A tracked robot's hull slides fore and aft on its track frames, pushed on each side by a screw actuator, and this part is the actuator's rear anchor on the hull. It stands on the flat front face of a post in 20 mm aluminium 5052 plate, part of the welded hull, whose lower edge lies 22 mm below the actuator's axis. A 16 mm pin crosses that axis 24 mm ahead of the face, through a fork that is 23 mm wide between its cheeks and whose slot ends 46 mm from the face; the fork may sit 1 mm off to either side. The actuator pushes or pulls with up to 4.5 kN, in mud and rain, and 80 parts are needed a year.

The post is 5052 and part of a weldment, so the lug is laser-cut from the same alloy and welded on. It is 20 mm thick, which leaves 1.5 mm on each side in the fork for the millimetre of misplacement.

The root is 44 mm high, centred on the axis, so it ends flush with the post's lower edge and gives the weld its full length. The nose is rounded and ends 42 mm out, 4 mm short of the slot's end, so the fork can swing.

At 4.5 kN the pin presses on 16 × 20 mm with 14 MPa. Beside the hole about 23 × 20 mm remains, which sees 10 MPa, and 10 mm of metal stands beyond it. These are low even for aluminium softened by welding. The hole is reamed to 16 mm after welding, so that heat doesn't move it off the axis.

The part in CadQuery (millimetres):

```python
"""Shift lug."""

import cadquery as cq

SHIFT_FOOT = -24
SHIFT_LUG_T = 20
PIN_D = 16

lug = (
    cq.Workplane("XY")
    .polyline([(0, -22), (0, 22), (SHIFT_FOOT - 18, 18), (SHIFT_FOOT - 18, -18)])
    .close()
    .extrude(SHIFT_LUG_T)
    .edges("|Z")
    .edges("<X")
    .fillet(17)
    .faces(">Z")
    .workplane(origin=(SHIFT_FOOT, 0, SHIFT_LUG_T))
    .hole(PIN_D)
)

result = lug
```
